- Keeps sea water off a rotating ring magnet at 600 bar.
- Datum: the shoulder on the shaft where the protected length begins.
- Shaft: shoulder 27 mm across, then a seat of 25.14 mm, 8 long.
- Magnet: 25 mm across, from 8 to 28; the shaft ends at 28. Heat would damage it.
- It all turns in a fixed cup with a 28 mm bore and its floor at 31.5.
- The magnetic gap should stay small.
- About 85 rpm, sea water, a year without care; 20 a year.

Between a 25 mm magnet and a 28 mm cup there is no room for a wall that resists the sea alone. The jacket is 27 mm outside and 25.1 inside, so the wall is 0.95 mm. Unsupported it would see about 60 x 13.5 / 0.95 = 850 MPa, far past titanium grade 2.

So it must be backed everywhere. The bore presses onto the shaft's seat with 0.04 mm of interference, and epoxy fills the 0.05 mm round the magnet and the 0.1 mm at its end. The seat closes the cup with 8 mm still to go, and in air that would trap some 4 cm³ and leave hollows behind the wall. So the jacket is pressed home under vacuum, on a metered dose of epoxy. The sea then only squeezes the wall against solid material.

The piece is a plain closed cup, 29.1 mm long with a 1 mm end, turned from bar. Its open edge meets the shoulder, 8 mm from the magnet, and is welded there with little heat. It runs 0.5 mm clear of the fixed cup.

The model, in CadQuery:

```python
"""Magnet jacket. The shaft's shoulder, the brief's datum, lies at z = 36.5; the closed end is on top."""

import cadquery as cq

MAGNET_X = 44.5
MAGNET_L = 20
WET_MAGNET_D = 25
JACKET_D = 27
JACKET_X = MAGNET_X - 8  # its weld lies well clear of the magnet
JACKET_BORE = WET_MAGNET_D + 0.1

floor = MAGNET_X + MAGNET_L + 0.1
jacket = (
    cq.Workplane("XY", origin=(0, 0, JACKET_X))
    .circle(JACKET_D / 2)
    .extrude(floor + 1 - JACKET_X)
    .faces("<Z")
    .workplane()
    .hole(JACKET_BORE, floor - JACKET_X)
    .faces("<Z")
    .edges(cq.selectors.RadiusNthSelector(0))
    .chamfer(0.4)
)

result = jacket
```
